Design the main pressure seal of a 20-tonne hand jack: it rides on the ram's foot and holds the oil beneath. It seals between a 39.92 mm spigot and a 60 mm bore, against 69 MPa from below, for as long as the load is up. Above it is a guide ring with 0.08 mm of play in the bore; a hard back-up ring, 55 × 60 × 2.5 mm, is to lie in the seal's upper outer corner and close that gap. Below it is a steel washer 50 mm across. Up to 12 mm of height is free. It slides 150 mm in mineral oil, from -10 to 40 °C, and crosses a 1 mm hole in the bore at the top of the stroke. Production is 50,000 a year.

The seal must be tight at rest and at 69 MPa, so I let the pressure do the work. It is a cup with two lips facing the oil, moulded in TPU, which is tougher against extrusion and the edge of a hole than soft rubber.

The outer lip is 60.8 mm across and the inner one 39.2 mm, so both press on their walls before any pressure builds. The groove between them is 5 mm deep, half the 10 mm height, and the oil in it spreads the lips. The washer supports the inner lip and covers the groove only out to 50 mm, so oil can still enter.

The solid heel takes the thrust. Its outer corner is stepped to 55 mm over the top 2.5 mm, which seats the hard ring exactly where the seal would otherwise creep into the gap. The lip will still wear at the hole if the jack is often run right out under load.

The part in CadQuery (millimetres):

```python
"""Cup seal."""

import cadquery as cq

BORE = 60
SPIGOT_D = 40  # the ram's foot carries bushing and cup
CUP_H = 10
HEEL_RING = 2.5


def section(*points):
    """Half the section of a round piece, from (diameter, z) points."""
    return cq.Workplane("XZ").polyline([(d / 2, z) for d, z in points]).close()


heel, step = BORE - 2 * HEEL_RING, CUP_H - HEEL_RING
# both lips stand out into what they seal
cup = section(
    (SPIGOT_D - 0.8, 0), (SPIGOT_D + 5.5, 0), (SPIGOT_D + 8, CUP_H / 2), (BORE - 6, CUP_H / 2), (BORE - 3, 0), (BORE + 0.8, 0),
    (BORE - 0.1, CUP_H / 2), (BORE - 0.2, step), (heel, step), (heel, CUP_H), (SPIGOT_D + 0.2, CUP_H), (SPIGOT_D, CUP_H / 2),
).revolve(360, (0, 0, 0), (0, 1, 0))

result = cup
```
